A toy robot's right hand is made in two halves. This one is the back of the hand with all four fingers. Measure from the wrist's axis at the hand's top: x across, "down" toward the fingers, z outward from the joint with the palm half.

- Palm half: 20 to 22 mm wide. Beyond the joint it is 11.8 mm deep at 5.4 mm down, then slopes to 3.4 mm deep from 9.5 mm down to its flat end at 15.2 mm. It has a 4.56 mm socket for locating and screwing at x = 2.5, 9.5 mm down. The screw is thread-forming, 2.2 x 6.5 mm, and reaches 4.2 mm past the joint into the hand. The palm's thumb stays where it is set; shut, its tip stands about 20 mm down and 10 mm beyond the joint.
- Forearm: a 5.9 mm peg enters from above. It carries a rubber ring, 4.5 mm inside and 1 mm thick, 0.9 mm down, and ends in a 9 mm flange from 2 to 3.4 mm down. The hand turns all round and stays where it is set.
- The fingers hook round a pen 6 mm thick, 10 g, under the palm's end.
- The toolmaker accepts no steel thinner than 0.9 mm between fingers, and no side actions here.
- 200,000 a year, for children from three.

Curled fingers are hard to mould without side actions. Here each finger has a six-sided section with a ridge along both flanks, and the mould parts along those ridges. One half of the tool forms the inside of the curl and the other the outside.

The fingers are 4.3 mm wide at a pitch of 5.3 mm, which leaves about 1 mm of steel between them. They reach under the palm. Where the palm slopes back, the inside of the outer fingers lies about 7 mm below its end, enough room for the 6 mm pen. But the fingers' inside falls about 25° toward the tips, so they don't hold the pen alone: in a hanging hand it rolls off unless the thumb is shut in front of it.

The hand is ABS, with 1.8 mm walls behind the knuckles and solid fingers that take knocks. At the wrist, a half bore of 6.1 mm squeezes the 1 mm ring to 0.8 mm, so the hand turns with friction. The top wall lies above the peg's flange and keeps the hand on.

One post with a 4.4 mm spigot locates the palm and takes its screw. Small studs on the two outer fingers are decoration. The rods that form them start in the middle of those two fingers and run outward only. If they ran through all four fingers, their 2.2 mm ends would stand up to 0.2 mm out beside the ridge on the six flanks between the fingers, and catch in the mould.

CAD program (CadQuery, mm):

```python
"""Right hand. The origin is on the wrist's axis, 70.6 mm above the hand's top, and y points up. The hand is built with +z outward, then mirrored, so that in the result -z is outward."""

import math
import cadquery as cq

WALL = 1.8
DRAFT = 1.2
RIB_DRAFT = 1.0
PIN_DRAFT = 0.7
SKIN_DRAFT = 2.0
ABOVE, BELOW = 40, -1  # heights that clear every half shell
PILOT_D = 1.8
POST_D = 4.5
SPIGOT = 0.8
HAND_TOP = -70.6
KNUCKLES_Y = -85.8
WRIST_RING_D = 4.5
WRIST_CORD = 1.0
WRIST_SQUEEZE = 0.2
HAND = [(-88, -10.6, 10.6, 10.6, 3), (-79, -11, 11, 13.1, 3), (-69, -10.2, 10.2, 10.9, 3)]  # y, x0, x1, depth, fullness
HAND_SCREW = (2.5, -80.1)
FINGER_PITCH, FINGER_WIDE = 5.3, 4.3  # a millimetre of steel stands between the fingers
FINGER_STUD_D, FINGER_STUD, FINGER_FLAT = 2.2, 0.4, 1.4  # the mock rivet in the last joint stands proud on the hand's two edges
OUTER_FINGER = [(-84.8, 3.6, 6), (-89.8, 1.8, 6), (-93.4, -2, 5.6), (-95.4, -6.6, 5.4), (-96.9, -12, 3.9), (-98, -16.2, 2)]  # y, z, thickness
MIDDLE_FINGER = [(-84.8, 7.6, 6.4), (-90.8, 5, 6.4), (-94.8, -0.4, 5.6), (-96.3, -6.6, 5.2), (-97.5, -12, 3.9), (-98.6, -16.6, 2)]
FINGERS = [((k - 1.5) * FINGER_PITCH, path) for k, path in enumerate((OUTER_FINGER, MIDDLE_FINGER, MIDDLE_FINGER, OUTER_FINGER))]


def tan(degrees):
    return math.tan(math.radians(degrees))


def even(rows, count):
    """Rows at even steps, on smooth curves through the given ones."""
    steps = [math.hypot(b[0] - a[0], max(abs(v - u) for u, v in zip(a[1:4], b[1:4]))) for a, b in zip(rows, rows[1:])]
    rates = [[(v - u) / h for u, v in zip(a, b)] for a, b, h in zip(rows, rows[1:], steps)]
    inner = [[(p * k + q * h) / (h + k) for p, q in zip(a, b)] for a, b, h, k in zip(rates, rates[1:], steps, steps[1:])]
    slopes = [[2 * r - s for r, s in zip(rates[0], inner[0])], *inner, [2 * r - s for r, s in zip(rates[-1], inner[-1])]]
    out = []
    for i in range(count):
        s, k = i * sum(steps) / (count - 1), 0
        while k < len(steps) - 1 and s > steps[k]:
            s, k = s - steps[k], k + 1
        t, h = s / steps[k], steps[k]
        out.append([(1 + 2 * t) * (1 - t) ** 2 * a + t * (1 - t) ** 2 * h * p + t * t * (3 - 2 * t) * b + t * t * (t - 1) * h * q
                    for a, b, p, q in zip(rows[k], rows[k + 1], slopes[k], slopes[k + 1])])
    return out


def arch(y, x0, x1, depth, fullness, slope, spans=16, fine=600):
    """Evenly spaced points over one half section, and its two directions at the parting."""
    middle, half = (x0 + x1) / 2, (x1 - x0) / 2
    lean, curve = min(slope * depth, half / 2), []
    for k in range(fine + 1):
        c, s = math.cos(k * math.pi / fine), math.sin(k * math.pi / fine)
        r = (abs(c) ** fullness + abs(s) ** fullness) ** (-1 / fullness)
        curve.append(cq.Vector(middle + (half - lean * r * s) * r * c, y, depth * r * s))
    run = [0]
    for a, b in zip(curve, curve[1:]):
        run.append(run[-1] + (b - a).Length)
    points, i = [curve[0]], 0
    for k in range(1, spans):
        s = run[-1] * k / spans
        while run[i + 1] <= s:
            i += 1
        points.append(curve[i] + (curve[i + 1] - curve[i]) * ((s - run[i]) / (run[i + 1] - run[i])))
    points.append(curve[-1])
    return points, [cq.Vector(-lean, 0, way * depth).normalized() for way in (1, -1)]


def body(rows, inset=0.0):
    """One half of a sculpted body, lofted through its rows and a little past the parting. inset moves its skin in, or out if negative."""
    count = min(2 * len(rows), 18)
    rows = even(rows, count)
    near = [(max(k - 1, 0), min(k + 1, count - 1)) for k in range(count)]
    steep = [min(math.hypot(1, max(abs(rows[b][i] - rows[a][i]) for i in (1, 2)) / (rows[b][0] - rows[a][0])), 4) for a, b in near]
    arches = [arch(*row, tan(SKIN_DRAFT) * s) for row, s in zip(rows, steep)]
    wires = []
    for k, (a, b) in enumerate(near):
        points, ways = arches[k]
        tangents = [ways[0], *(q - p for p, q in zip(points, points[2:])), ways[1]]
        points = [p - (v - u).cross(t).normalized() * inset for p, u, v, t in zip(points, arches[a][0], arches[b][0], tangents)]
        if k in (0, count - 1):
            level = sum(p.y for p in points) / len(points)
            points = [cq.Vector(p.x, level, p.z) for p in points]
        ways = [ways[0] * (points[1] - points[0]).Length, ways[1] * (points[-1] - points[-2]).Length]
        points = [points[0] - ways[0], *points, points[-1] + ways[1]]
        top = cq.Edge.makeSpline(points, tangents=ways, parameters=list(range(len(points))), scale=False)
        wires.append(cq.Wire.assembleEdges([top, cq.Edge.makeLine(points[-1], points[0])]))
    return cq.Workplane(obj=cq.Solid.makeLoft(wires))


def prism(x0, x1, y0, y1, z0=BELOW, z1=ABOVE, inset=0.0):
    """A rectangle raised from z0 to z1. It narrows upward by DRAFT, and has its size at the parting, or z0 above it."""
    low, high = (2 * (inset + (z - max(z0, 0)) * tan(DRAFT)) for z in (z0, z1))
    return (
        cq.Workplane("XY", origin=((x0 + x1) / 2, (y0 + y1) / 2, z0))
        .rect(x1 - x0 - low, y1 - y0 - low)
        .workplane(offset=z1 - z0)
        .rect(x1 - x0 - high, y1 - y0 - high)
        .loft(ruled=True)
    )


def cone(at, d, z0, z1=ABOVE, draft=-RIB_DRAFT):
    """A round boss or hole of diameter d at z0. It narrows upward by draft."""
    return cq.Workplane(obj=cq.Solid.makeCone(d / 2, d / 2 - (z1 - z0) * tan(draft), z1 - z0, cq.Vector(*at, z0)))


def rod(start, end, d):
    """A round bar that lies level."""
    way = cq.Vector(*end) - cq.Vector(*start)
    return cq.Workplane(cq.Plane(origin=start, xDir=(0, 0, -1), normal=way.toTuple())).circle(d / 2).extrude(way.Length)


def pilot(at, z0=BELOW, z1=ABOVE):
    """The cored hole that a screw forms its thread in."""
    return cone(at, PILOT_D, z0, z1, PIN_DRAFT)


def post(at, z0=BELOW):
    return cone(at, POST_D, z0).cut(pilot(at, z0))


def spigot(at):
    """The post's tip, which locates the other half."""
    return cq.Workplane("XY", origin=(*at, -SPIGOT)).circle((POST_D - 0.1) / 2).extrude(SPIGOT + 0.5).cut(pilot(at))


def hand_form(inset=0.0):
    return body(HAND, inset).intersect(prism(-20, 20, KNUCKLES_Y, HAND_TOP, -5, 16, inset))


def wrist_notch():
    """The seat in which hand and palm squeeze the wrist's friction ring."""
    return rod((0, HAND_TOP + 2, 0), (0, HAND_TOP - WALL - 1, 0), WRIST_RING_D + 2 * (WRIST_CORD - WRIST_SQUEEZE))


def finger(x, path):
    """Curled, of six-sided section, and ridged where the mould parts. A stud stands on a flat, across which the parting runs level."""
    sections, ridge, back = [], FINGER_WIDE / 2, FINGER_WIDE / 2 - 0.5
    for k, (y, z, thick) in enumerate(path):
        before, after = path[max(k - 1, 0)], path[min(k + 1, len(path) - 1)]
        out = cq.Vector(0, 0, 1) if k == 0 else cq.Vector(0, after[1] - before[1], (before[0] - after[0]) * (k < len(path) - 1)).normalized()
        sections.append(cq.Wire.makePolygon(
            [cq.Vector(x + u, y, z) + out * (v * thick / 2) for u, v in ((ridge, 0), (back, 1), (-back, 1), (-ridge, 0), (-back, -1), (back, -1))],
            close=True,
        ))
    solid = cq.Workplane(obj=cq.Solid.makeLoft(sections, True))
    if abs(x) > FINGER_PITCH:
        way = math.copysign(1, x)
        y, z, _ = path[3]
        flat = (
            cq.Workplane("YZ", origin=(x + way * (ridge + 0.02 - 0.5) - 0.5, 0, 0))
            .polyline([path[2][:2], (y - FINGER_FLAT, z), path[4][:2], (y + FINGER_FLAT, z)])
            .close()
            .extrude(1)
        )
        stud = rod((x, y, z), (x + way * (ridge + FINGER_STUD), y, z), FINGER_STUD_D)  # from the finger's middle outward: the flanks between fingers stay clear
        solid = solid.union(flat).union(stud)
    return solid


def hand():
    above_parting = cq.Workplane("XY").box(400, 600, 100, centered=(True, True, False))
    part = hand_form().intersect(above_parting)
    part = part.cut(prism(-FINGER_PITCH, FINGER_PITCH, KNUCKLES_Y - 2, KNUCKLES_Y + 0.35, BELOW, MIDDLE_FINGER[0][1] - 0.3))  # draft under the middle fingers
    for x, path in FINGERS:
        part = part.union(finger(x, path))
    part = part.cut(hand_form(WALL).cut(post(HAND_SCREW))).cut(wrist_notch())
    return part.union(spigot(HAND_SCREW))


result = hand().mirror("XY")
```
